The moving table of a ball screw stage: it joins a guide block, a ball nut and the user's fixture. Datum: the middle of the face on the block; y away from the motor.

- Block: 27 x 34.7 mm; M3 threads 3.5 deep at x ±10, y ±7.5, for M3 x 8 cap screws from above
- Screw: 6 mm, axis 8.5 above the datum
- Nut, from the motor end: body 12 mm, 13.5 long; flange 23 mm with flats 15 apart, above and below; four M2.5 on a 17 mm circle, 30° from horizontal, entering 4.5. It must shift 0.2 mm each way before tightening
- Fixture: four M3 at x ±10, y ±12.5, 6 deep
- Sensor flag: two M2 in the -x side, 2.5 up, y -4.5 and -10.5
- Rubber ring, 12 x 8 x 4 mm, in the far end, 0.8 mm proud
- Load: 3 kg, and 140 N along y at the top
- Room: 30 wide, 42 long, 19 high
- 1,000 a year

Holes enter this block from four sides, and its underside must lie flat on the guide. It is therefore milled from 6061-T6 bar in five set-ups, then anodised black. Aluminium keeps the moving mass low.

The height of 16.5 mm comes from the nut. Its flange spans 1 to 16 mm above the block, so it stays inside the carriage's outline. The body is 28 mm wide and 39 mm long and covers the guide block.

The nut's seat is 12.4 mm across and 14 mm deep. The nut can settle on the screw's line, and the flange then carries the thrust. An 8 mm bore continues for the screw. At the far end, a 12.4 mm seat 3.2 mm deep leaves the rubber ring 0.8 mm proud.

The block screws sit in counterbores 11.5 mm deep, with 5 mm clamped. An 8 mm screw then enters the block by 3 mm, short of its 3.5 mm thread. The weak spot is between these counterbores and the fixture threads: 5 - 3 - 1.5 = 0.5 mm of wall, and 0.15 mm at the chamfered mouths. Two more walls are under 0.5 mm: 0.42 mm between the inner ends of the flag threads and the block screw's clearance hole between them, and 0.44 mm between the drilled ends of the upper two nut holes and the fixture threads.

CAD program (CadQuery, mm):

```python
"""Carriage. Origin in the middle of the face that lies on the guide block."""

import math
import cadquery as cq

M2, M2_5, M3 = 2, 2.5, 3
PITCH = {M2: 0.4, M2_5: 0.45, M3: 0.5}
CLEARANCE = {M2: 2.2, M2_5: 2.7, M3: 3.2}  # ISO 273, fine series
COUNTERBORE = {M2: (4.2, 2.2), M3: (6, 3.2)}  # across and deep, for ISO 4762 heads
TAP_RUNOUT = 1.6  # pitches of drilled hole under a blind thread
EDGE = 0.2
MOUTH = 0.15
LEAD_IN = 0.3
WIDTH = 28
BASE_T = 5
AXIS_Z = 26  # the screw's axis; this, RAIL_Z, CARRIAGE_Z and FLAG_Z count from the stage's underside
RAIL_SEAT_DEPTH = 0.5
ROW_GAP = 20  # between the two rows of holes, for the block and for the fixture
ROW_XS = (-ROW_GAP / 2, ROW_GAP / 2)
RAIL_Z = BASE_T - RAIL_SEAT_DEPTH
BLOCK_H = 13
BLOCK_HOLE_GAP = 15
BLOCK_HOLES = [(x, s * BLOCK_HOLE_GAP / 2) for x in ROW_XS for s in (-1, 1)]
CARRIAGE_L, CARRIAGE_H = 39, 16.5
CARRIAGE_Z = RAIL_Z + BLOCK_H
CARRIAGE_GRIP = 5  # under the heads of its screws
TABLE_HOLE_GAP, TABLE_THREAD = 25, 6
TABLE_HOLES = [(x, s * TABLE_HOLE_GAP / 2) for x in ROW_XS for s in (-1, 1)]
NUT_D = 12
NUT_CIRCLE_D = 17
NUT_HOLE_ANGLE = 30
NUT_SEAT_DEPTH, NUT_THREAD = 14, 5.2
NUT_FLOAT = 0.4  # the nut's body is a loose pilot: it settles on the screw's line before its flange is tightened
NUT_SEAT_D = NUT_D + NUT_FLOAT
SCREW_WAY_D = 8  # clears the 6 mm screw
BUFFER_T = 4
BUFFER_SEAT_D = 12.4
BUFFER_GIVE = 0.8  # before metal meets metal; a crash at full speed takes 0.5
CARRIAGE_BUFFER_DEPTH = BUFFER_T - BUFFER_GIVE
FLAG_Y, FLAG_Z = -BLOCK_HOLE_GAP / 2, 20  # its two screws straddle one of the carriage's
FLAG_SCREW_GAP, FLAG_THREAD = 6, 3.7
NUT_HOLES = [(NUT_CIRCLE_D / 2 * math.cos(math.radians(a)), NUT_CIRCLE_D / 2 * math.sin(math.radians(a)))
             for a in (NUT_HOLE_ANGLE, 180 - NUT_HOLE_ANGLE, 180 + NUT_HOLE_ANGLE, -NUT_HOLE_ANGLE)]
CENTER = [(0, 0)]


def drilled_depth(d, thread):
    return thread + TAP_RUNOUT * PITCH[d]


def chamfered_hole(body, points, d, depth=None, lead_in=LEAD_IN):
    return body.pushPoints(points).cskHole(d, d + 2 * lead_in, 90, depth)


def tapped_hole(body, points, d, thread=None):
    """A thread with a chamfered mouth: through, or blind with the tap drill's hole under it."""
    body = chamfered_hole(body, points, d, thread, MOUTH)
    if thread:
        body = body.pushPoints(points).hole(d - PITCH[d], drilled_depth(d, thread))
    return body


def cap_screw_hole(body, points, d, depth=None):
    body = chamfered_hole(body, points, COUNTERBORE[d][0], depth or COUNTERBORE[d][1], EDGE)
    return body.pushPoints(points).hole(CLEARANCE[d])


def sensor_side(x, y, z):
    """A plane that looks toward -x, its own x toward the motor."""
    return cq.Plane(origin=(x, y, z), xDir=(0, -1, 0), normal=(-1, 0, 0))


carriage = (
    cq.Workplane("XY")
    .box(WIDTH, CARRIAGE_L, CARRIAGE_H, centered=(True, True, False))
    .edges("|Z").chamfer(LEAD_IN)
    .faces("<Z or >Z").edges().chamfer(EDGE)
)

carriage = carriage.copyWorkplane(cq.Workplane("XY", origin=(0, 0, CARRIAGE_H)))
# MGN12C block: four M3 on 20 x 15
carriage = cap_screw_hole(carriage, BLOCK_HOLES, M3, CARRIAGE_H - CARRIAGE_GRIP)
carriage = tapped_hole(carriage, TABLE_HOLES, M3, TABLE_THREAD)

# Seat and threads of the ball nut
carriage = carriage.copyWorkplane(cq.Workplane("XZ", origin=(0, -CARRIAGE_L / 2, AXIS_Z - CARRIAGE_Z)))
carriage = chamfered_hole(carriage, CENTER, NUT_SEAT_D, NUT_SEAT_DEPTH)
carriage = carriage.pushPoints(CENTER).hole(SCREW_WAY_D)
carriage = tapped_hole(carriage, NUT_HOLES, M2_5, NUT_THREAD)

carriage = carriage.copyWorkplane(cq.Workplane("ZX", origin=(0, CARRIAGE_L / 2, AXIS_Z - CARRIAGE_Z)))
carriage = chamfered_hole(carriage, CENTER, BUFFER_SEAT_D, CARRIAGE_BUFFER_DEPTH)

carriage = carriage.copyWorkplane(cq.Workplane(sensor_side(-WIDTH / 2, FLAG_Y, FLAG_Z - CARRIAGE_Z)))
carriage = tapped_hole(carriage, [(-FLAG_SCREW_GAP / 2, 0), (FLAG_SCREW_GAP / 2, 0)], M2, FLAG_THREAD)

result = carriage
```
